The back skin of an indoor reception robot closes against a front half in the plane of the neck axis; heights run from the floor, depths backward from that axis. An aluminium control panel, 56 x 166 x 2 mm, sits at 1,125 mm height. Its stop button stands 27 mm proud but must not project from the back, which is about 103 mm deep there. The parts behind the panel are up to 30 mm wide and reach from 53 mm below its centre to 57 above. M4 nuts for panel and skin wait 18 mm to each side at 1,050 and 1,200 mm, on brackets 70.5 mm deep, and on two posts at 1,355 mm, 45 mm to each side and 92 mm deep. Speakers face the skin 45 mm to each side at 1,300 mm. Arm hubs, 74 mm round, turn at 1,341 mm, with the arms' flats 165.5 mm from the middle; a 102 mm neck plate turns on top. 150 a year.

The stop button decides this shell: it has to lie inside the outline and still be easy to hit. I sink the panel in a pocket whose floor is 73 mm deep. With 2 mm of panel and 27 of button the head ends at 102 mm, just inside the back.

The shell is vacuum formed in ABS from 3.5 mm sheet, then routed, drilled and painted. The pocket's sides slope at 25 degrees, so the plug releases and fingers find room. The flats beside the arms have 3 degrees of draft for the same reason.

The pocket's floor rests on the brackets, and the panel's four screws pass through it, so they hold panel and skin together. A 42 x 122 mm window clears the parts behind. Two more screws sit in shallow dimples on the posts.

Each speaker gets five slots, 4 mm wide and 30 to 50 mm long. Neck and shoulder holes are 108 and 79 mm, for 3 and 2.5 mm of running gap.

The part in FreeCAD (millimetres):

```python
"""Rear torso. z is the height from the floor; y runs backward from 11 mm behind the neck axis, so a depth in the brief is y + 11. The hatch is the control panel."""

import math

import FreeCAD as App
import Part
from FreeCAD import Vector

SIDES = (1, -1)


def corners(x, y):
    return [(a * x, b * y) for a in SIDES for b in SIDES]


UPPER_Y = -11  # plane of the shoulder and neck axes, and of the torso's seam
SHOULDER_Z = 1341
FORMED_WALL = 2.5
HIPS = ((770, 160, -90, 84, 2.6), (800, 163, -104, 96, 2.6), (845, 166, -121, 114, 2.6), (890, 164, -129, 128, 2.6), (930, 153, -123, 124, 2.6), (962, 137, -111, 112, 2.6), (990, 115, -93, 94, 2.6), (1010, 96, -77, 77, 2.6))
TORSO = ((960, 115, -94, 95, 2.6), (1020, 112, -93, 94, 2.5), (1060, 110, -92, 93, 2.5), (1110, 111, -93, 92, 2.4), (1155, 116, -99, 92, 2.3), (1200, 128, -108, 93, 2.3), (1240, 147, -112, 93, 2.7),
         (1285, 163, -108, 93, 3.4), (1335, 171, -99, 91, 3.8), (1370, 171, -90, 83, 3.8), (1390, 163, -80, 72, 3.6), (1401, 137, -73, 61, 3), (1408, 84, -67, 48, 2.3))
TORSO_TOP, CHEST_X, DRAFT, SEAM = 1407, 160, 3, 0.6  # flat under the head, the flats that the arms run on, their draft, the gap between the halves
COLLAR_D, COLLAR_TOP = 122, 1410
BACK_HEM = ((0, 830), (30, 834), (60, 845), (90, 860), (120, 872), (145, 878), (175, 880))
CLEAR = {3: 3.4, 4: 4.5, 5: 5.5, 6: 6.6, 8: 9}  # clearance holes; a hole of the thread's own size is tapped
WAIST_RIB_Z = 1050
ARM_HUB_D = 74
SHOULDER_HOLE, NECK_HOLE = ARM_HUB_D + 5, 108
SPEAKER_Y = 66
SPEAKERS = [(x, 1300) for x in (45, -45)]
GRILLE_W, GRILLE = 4, ((-18, 30), (-9, 44), (0, 50), (9, 44), (18, 30))  # z, length of each slot
BACK_SCREWS, BACK_POST_L = [(x, 1355) for x in (45, -45)], 15
DIMPLE_Y = SPEAKER_Y + BACK_POST_L + FORMED_WALL
POCKET_Y, POCKET_DRAFT, POCKET_R = 62, 25, 6
HATCH_W, HATCH_H, HATCH_Z, HATCH_WINDOW = 56, 166, 1125, (42, 122, 6)
HATCH_SCREWS = corners(18, HATCH_Z - WAIST_RIB_Z)
SKIN_STEP, ARC_POINTS = 15, 6  # step between sections, points on each of a section's six arcs


def blend(rows, at):
    """The row at a place along the first column, on curves that pass through the given rows and never overshoot them."""
    k = max(0, min(len(rows) - 2, sum(r[0] <= at for r in rows) - 1))
    rate = lambda i: [(v - u) / (rows[i + 1][0] - rows[i][0]) for u, v in zip(rows[i], rows[i + 1])]
    slope = lambda i: [2 * p * q / (p + q) if p * q > 0 else 0 for p, q in zip(rate(max(i - 1, 0)), rate(min(i, len(rows) - 2)))]
    h = rows[k + 1][0] - rows[k][0]
    t = (at - rows[k][0]) / h
    return [(1 + 2 * t) * (1 - t) ** 2 * a + t * (1 - t) ** 2 * h * p + t * t * (3 - 2 * t) * b + t * t * (t - 1) * h * q for a, b, p, q in zip(rows[k], rows[k + 1], slope(k), slope(k + 1))]


def even(rows, step):
    """Rows at even steps along the outline: a loft through uneven sections bulges."""
    run = [0]
    for a, b in zip(rows, rows[1:]):
        run.append(run[-1] + math.hypot(b[0] - a[0], max(abs(v - u) for u, v in zip(a[1:], b[1:]))))
    count, along = round(run[-1] / step), [(s, *row) for s, row in zip(run, rows)]
    return [blend(along, run[-1] * k / count)[1:] for k in range(count + 1)]


def oval(turn, fullness):
    """A point of the unit section, so many radians round from the back."""
    u, v, r = -math.sin(turn), math.cos(turn), 1.0
    for _ in range(6):
        r -= (abs(r * u) ** fullness + (r * v) ** 2 - 1) * r / (fullness * abs(r * u) ** fullness + 2 * (r * v) ** 2)
    return r * u, r * v


def torso_point(row, turn):
    z, width, front, back, fullness = row
    u, v = oval(turn, fullness)
    return Vector(width * u, UPPER_Y + v * (back - UPPER_Y if v > 0 else UPPER_Y - front), z)


def spline(points, first, last):
    """A cubic spline through points one unit of parameter apart, with the given derivatives at its ends."""
    n = len(points) - 1
    poles = [points[0], points[0] + first / 3, *points[1:-1], points[-1] - last / 3, points[-1]]
    for _ in range(40):  # settles on the poles that carry the curve through the points
        for i in range(1, n):
            before = 1 / 4 if i == 1 else 1 / 6
            after = 1 / 4 if i == n - 1 else 1 / 6
            poles[i + 1] = (points[i] - poles[i] * before - poles[i + 2] * after) / (1 - before - after)
    curve = Part.BSplineCurve()
    curve.buildFromPolesMultsKnots(poles, [4] + [1] * (n - 1) + [4], [float(k) for k in range(n + 1)], False, 3)
    return curve.toShape()


def skin(rows, inset=0):
    """A smooth solid through a table of rows; with an inset, the same surface moved that far inward."""
    each = ARC_POINTS
    count, sections = 6 * each, []
    grid = [[torso_point(row, math.tau * k / count) for k in range(count)] for row in even(rows, SKIN_STEP)]
    for i, ring in enumerate(grid):
        below, over = grid[max(i - 1, 0)], grid[min(i + 1, len(grid) - 1)]
        spots = [p - (ring[(k + 1) % count] - ring[k - 1]).cross(over[k] - below[k]).normalize() * inset for k, p in enumerate(ring)]
        if i in (0, len(grid) - 1):  # flat ends
            level = sum(q.z for q in spots) / count
            spots = [Vector(p.x, p.y, level) for p in spots]
        way = lambda k: (spots[(k + 1) % count] - spots[k - 1]) * (2 / 3) - (spots[(k + 2) % count] - spots[k - 2]) / 12
        arcs = [spline((spots + spots)[k : k + each + 1], way(k), way(k + each)) for k in range(0, count, each)]
        sections.append(Part.Wire(arcs))
    return Part.makeLoft(sections, True, False, False, 8)


def both_sides(points):
    return [(-p[0], *p[1:]) for p in points[:0:-1]] + list(points)


def above(edge):
    """All that lies above a seam line (x, z), from front to back."""
    points = [Vector(x, 0, z) for x, z in edge]
    line = Part.BSplineCurve()
    line.interpolate(points)
    rest = Part.makePolygon([points[-1], Vector(points[-1].x, 0, 1700), Vector(points[0].x, 0, 1700), points[0]])
    face = Part.Face(Part.Wire([line.toShape(), *rest.Edges]))
    return face.extrude(Vector(0, 300, 0)).fuse(face.extrude(Vector(0, -300, 0)))


def flats(inset, top=TORSO_TOP):
    """The room between the torso's flats, which fall away both ways from the seam."""
    sections = []
    for y in (-150, 0, 150):
        fall = abs(y) * math.tan(math.radians(DRAFT))
        x, high, low = CHEST_X - inset - fall, top - inset - fall, top - inset - 700 + fall
        outline = [(-x, low), (x, low), (x, high), (-x, high), (-x, low)]
        sections.append(Part.makePolygon([Vector(a, UPPER_Y + y, b) for a, b in outline]))
    return Part.makeLoft(sections, True, True)


def chest_body(inset=0):
    return skin(HIPS, inset).fuse(skin(TORSO, inset)).common(flats(inset))


def collar(inset):
    cone = Part.makeCone(COLLAR_D / 2 + 5 - inset, COLLAR_D / 2 - inset, 16, Vector(0, UPPER_Y, COLLAR_TOP - 16))
    cone = cone.rotated(Vector(0, UPPER_Y, 0), Vector(0, 0, 1), -45)
    return cone.common(flats(inset, COLLAR_TOP))


def rounded_rectangle(width, height, radius, y):
    """An outline round the middle of the hatch, at a depth y."""
    x, z = width / 2, height / 2
    nip = radius * (1 - math.sqrt(0.5))
    arcs = []
    for a, b in ((1, 1), (-1, 1), (-1, -1), (1, -1)):
        points = [(a * x, b * (z - radius)), (a * (x - nip), b * (z - nip)), (a * (x - radius), b * z)]
        arcs.append([Vector(p, y, HATCH_Z + q) for p, q in points[:: a * b]])
    edges = []
    for arc, following in zip(arcs, arcs[1:] + arcs[:1]):
        edges.append(Part.Arc(*arc).toShape())
        edges.append(Part.LineSegment(arc[-1], following[0]).toShape())
    return Part.Wire(edges)


def back_body(inset=0):
    """The back with its pocket for the hatch and the dimples of its two upper screws"""
    width, height, radius = HATCH_W + 4 + 1.3 * inset, HATCH_H + 4 + 1.3 * inset, 8 + 0.65 * inset
    spread = 45 * math.tan(math.radians(POCKET_DRAFT))
    pocket = Part.makeLoft([
        rounded_rectangle(width, height, radius, POCKET_Y - inset),
        rounded_rectangle(width + 2 * spread, height + 2 * spread, radius + spread, POCKET_Y - inset + 45),
    ], True, True)
    body = chest_body(inset).cut(pocket)
    # the rim of the pocket
    rim = [e for e in body.Edges if e.BoundBox.YMin > POCKET_Y + 10 and all(abs(v.Z - HATCH_Z) < 110 for v in e.Vertexes)]
    body = body.makeFillet(POCKET_R - inset, rim)
    for x, z in BACK_SCREWS:
        body = body.cut(Part.makeCone(6 + 0.4 * inset, 21 + 0.4 * inset, 15, Vector(x, DIMPLE_Y - inset, z), Vector(0, 1, 0)))
    return body.fuse(collar(inset))


def torso_half(body, side, hem):
    """What both halves of the torso share: the wall, the hem, and half of the holes for neck and shoulders."""
    low, high = sorted((UPPER_Y + side * SEAM / 2, side * 300))
    half = body().common(Part.makeBox(600, high - low, 1700, Vector(-300, low, 0))).common(above(both_sides(hem)))
    half = half.cut(body(FORMED_WALL))
    half = half.cut(Part.makeCylinder(NECK_HOLE / 2, 16, Vector(0, UPPER_Y, COLLAR_TOP - 8)))
    for s in SIDES:
        half = half.cut(Part.makeCylinder(SHOULDER_HOLE / 2, 16, Vector(s * CHEST_X - 8, UPPER_Y, SHOULDER_Z), Vector(1, 0, 0)))
    return half


def slot(x, y, z, length):
    """The outline of a level slot of the grille."""
    r = GRILLE_W / 2
    a = length / 2 - r
    return Part.Wire([
        Part.LineSegment(Vector(x - a, y, z + r), Vector(x + a, y, z + r)).toShape(),
        Part.Arc(Vector(x + a, y, z + r), Vector(x + a + r, y, z), Vector(x + a, y, z - r)).toShape(),
        Part.LineSegment(Vector(x + a, y, z - r), Vector(x - a, y, z - r)).toShape(),
        Part.Arc(Vector(x - a, y, z - r), Vector(x - a - r, y, z), Vector(x - a, y, z + r)).toShape(),
    ])


shell = torso_half(back_body, 1, BACK_HEM)

cut_y, through = POCKET_Y - 10, Vector(0, 60, 0)
openings = [Part.Face(rounded_rectangle(*HATCH_WINDOW, cut_y)).extrude(through)]
for x, z in [(x, HATCH_Z + z) for x, z in HATCH_SCREWS] + BACK_SCREWS:
    openings.append(Part.makeCylinder(CLEAR[4] / 2, 60, Vector(x, cut_y, z), Vector(0, 1, 0)))
for z, length in GRILLE:
    for x, middle in SPEAKERS:
        openings.append(Part.Face(slot(x, cut_y, middle + z, length)).extrude(through))

result = shell.cut(openings)
Part.show(result)
```
